The shield on a toy robot's chest is also a push button. It works a small switch behind it. Depths are measured forward from the top of the switch's plunger.

- Switch: plunger 2 mm across, travel 0.25 mm, on the button's centreline, 6 mm above the shield's lower edge.
- Chest window: shield-shaped, about 13.8 mm wide and 14.6 mm high. The inside face round it lies 1.4 mm forward.
- Chest surface: about 7 mm forward at the shield's foot, curving back to about 4 mm at its top.
- The button must not fall out, nor hold the switch down when left alone.
- It should stand slightly proud, so that a finger finds it.
- A thumb may push with 50 N.
- 400,000 a year, in a visible white.

The button has to be captive, so it goes in from inside: a 0.9 mm flange, about 0.45 mm wider than the window all round, stops it against the chest's inner face. Of the 1.4 mm between that face and the plunger, the flange takes 0.9 and a short 2 mm stem 0.2. The remaining 0.3 mm keeps the switch free at rest, and makes the full stroke 0.55 mm.

The cap follows the chest's curve, 0.7 mm proud, with 0.25 mm of gap to the window so that it slides without binding when pressed off centre.

I mould it in white ABS. Solid, it would be over 7 mm thick and would sink, so it is hollowed from behind to a face of about 1.4 mm and side walls of 1.3 mm. A 2.4 mm post stays in the middle and carries the thumb's push straight from face to stem. Solid, that post would be 1.7 times as thick as the face it stands on, and would leave a sink mark in the middle of the white shield. So post and stem are a cross of two ribs, 0.7 mm thick at the stem and, with draft, 0.8 mm at the face. That is about 0.6 of the face's thickness, the usual limit for a rib behind a visible face. The stem's 2.3 mm² then carries 50 N at 22 MPa, about half of what ABS bears before it yields. The gate is on the flange, out of sight.

The part in CadQuery (millimetres):

```python
"""Badge: the shield, drawn where it sits on the robot. z is up from the floor and forward is -y; the top of the switch's plunger lies at (0, -17, 56)."""

import math
import cadquery as cq

DRAFT = 1.0
SIDES = (1, -1)
CORE_DRAFT = 0.6
TORSO = [(26.5, 9, 11, 9), (27.3, 13.5, 16, 13), (33, 20, 21.5, 17.5), (42, 23.5, 24, 19), (53, 26.6, 24.3, 19.5),
         (57, 26, 23.5, 19.5), (65, 23, 20.8, 19), (71, 20.6, 17.5, 17), (73.3, 19, 13, 14), (73.6, 15, 9, 10)]
TORSO_FULL = (3.2, 3.2, 2.4)
CHEST_WIDE = 1.12
BADGE = [(3.6, 63.9, 4), (6.7, 57.3, 2), (4.6, 50, 1)]
BADGE_Z = 56
BUTTON_PROUD = 0.7
BUTTON_SEAT_Y = -18.4
BUTTON_FLANGE = 0.9
BUTTON_GAP = 0.3
SWITCH_HIGH = 1.5
MAIN_BOARD_Y = -15.5
UPRIGHT = cq.Plane(origin=(0, 0, 0), xDir=(0, 0, 1), normal=(0, -1, 0))  # lofted upward, parted front from back


def at_y(y):
    """The plane at y, seen from the front: its points are (x, z), and it is extruded toward -y."""
    return cq.Workplane("XZ", origin=(0, y, 0))


def both_sides(half):
    return half + [(-x, *rest) for x, *rest in reversed(half)]


def evenly(points, count):
    """So many steps of one length along a line of points."""
    run = [0]
    for a, b in zip(points, points[1:]):
        run.append(run[-1] + math.dist(a, b))
    between = []
    for k in range(1, count):
        s = run[-1] * k / count
        i = sum(r <= s for r in run) - 1
        t = (s - run[i]) / (run[i + 1] - run[i])
        between.append(tuple(u + (v - u) * t for u, v in zip(points[i], points[i + 1])))
    return [points[0], *between, points[-1]]


def smooth(rows, count=24):
    """Rounds the corners of a table of rows."""
    for _ in range(5):
        cuts = [tuple(u + (v - u) * t for u, v in zip(a, b)) for a, b in zip(rows, rows[1:]) for t in (0.25, 0.75)]
        rows = [rows[0], *cuts[1:-1], rows[-1]]
    return evenly(rows, count)


def inset(rows, wall):
    """The rows of a body that lies one wall inside."""
    size = [(hi - lo) / 4 + deep / 2 for _, lo, hi, deep in rows]
    first, last, moved = rows[0][0], rows[-1][0], []
    for k, (x, lo, hi, deep) in enumerate(rows):
        a, b = max(k - 1, 0), min(k + 1, len(rows) - 1)
        step = wall * (1 + math.cos(math.atan2(size[b] - size[a], rows[b][0] - rows[a][0]))) / 2
        moved.append((x + wall * (first + last - 2 * x) / (last - first), lo + step, hi - step, deep - step))
    return moved


def section(row, full, lean, past):
    """Half an outline across a loft: from the parting over its crest and back, leaning in by the draft."""
    x, lo, hi, deep = row
    top, slope, fine = (lo + hi) / 2, math.tan(math.radians(DRAFT)), []
    for k in range(201):
        across, rise = math.cos(k * math.pi / 200), math.sin(k * math.pi / 200) if 0 < k < 200 else 0
        high = (deep + past) * rise ** (2 / full[2]) - past
        half, power = (hi - top, full[1]) if across > 0 else (top - lo, full[0])
        fine.append((x - lean * slope * high, top + (half - slope * high) * math.copysign(abs(across) ** (2 / power), across), high))
    points = evenly(fine, 16)
    ways = [cq.Vector(-lean * slope * way, -slope, way).normalized() * math.dist(*points[:2]) for way in SIDES]
    points = [cq.Vector(*p) for p in points]
    curve = cq.Edge.makeSpline(points, tangents=ways, parameters=list(range(17)), scale=False)
    return cq.Wire.assembleEdges([curve, cq.Edge.makeLine(points[-1], points[0])])


def chest_body(wall):
    """The front of the chest, one wall inside. With a positive wall it is the room inside, and reaches past the parting."""
    rows = inset(smooth([(z, -CHEST_WIDE * w, CHEST_WIDE * w, front) for z, w, front, _ in TORSO]), wall)
    first, last = rows[0][0], rows[-1][0]
    sections = [section(r, TORSO_FULL, (2 * r[0] - first - last) / (last - first), max(wall / 2, 0)) for r in rows]
    return cq.Workplane(obj=cq.Solid.makeLoft([s.moved(UPRIGHT.location) for s in sections]))


def badge_outline(grow):
    """The shield's outline through corners (x, y, radius)."""
    corners = both_sides(BADGE)[::-1]
    face = cq.Face.makeFromWires(cq.Wire.makePolygon([cq.Vector(x, y, 0) for x, y, _ in corners], close=True))
    for x, y, radius in corners:
        corner = min(face.Vertices(), key=lambda v: math.dist(v.toTuple(), (x, y, 0)))
        face = face.fillet2D(radius, [corner])
    return face.outerWire().offset2D(grow, "arc")[0]


def prism(plane, wire, length, taper=0.0):
    """An outline pushed out from a plane; a taper narrows it."""
    return plane.add(wire.moved(plane.plane.location)).toPending().extrude(length, taper=taper)


# it starts at the plunger, so that it shapes the stem as well as the post
pocket = prism(at_y(MAIN_BOARD_Y - SWITCH_HIGH), badge_outline(-1.2), 10, DRAFT).intersect(chest_body(0.7))
grown = 2 * 10 * math.tan(math.radians(CORE_DRAFT))
for wide, high in ((0.7, 2.4), (2.4, 0.7)):  # a cross of two ribs; a solid post would leave a sink mark in the face
    rib = (
        at_y(MAIN_BOARD_Y - SWITCH_HIGH)
        .center(0, BADGE_Z)
        .rect(wide, high)
        .workplane(offset=10)
        .rect(wide + grown, high + grown)
        .loft(ruled=True)
    )
    pocket = pocket.cut(rib)

# A cap that follows the chest, with a flange behind it and a stem that stands just clear of the switch.
back = BUTTON_SEAT_Y + BUTTON_FLANGE
cap = prism(at_y(BUTTON_SEAT_Y), badge_outline(0.1), 10, DRAFT).intersect(chest_body(-BUTTON_PROUD))
flange = prism(at_y(back), badge_outline(0.8), BUTTON_FLANGE)
stem = at_y(back).center(0, BADGE_Z).circle(2 / 2).extrude(back - MAIN_BOARD_Y + SWITCH_HIGH + BUTTON_GAP)

result = cap.union(flange).union(stem).cut(pocket)
```
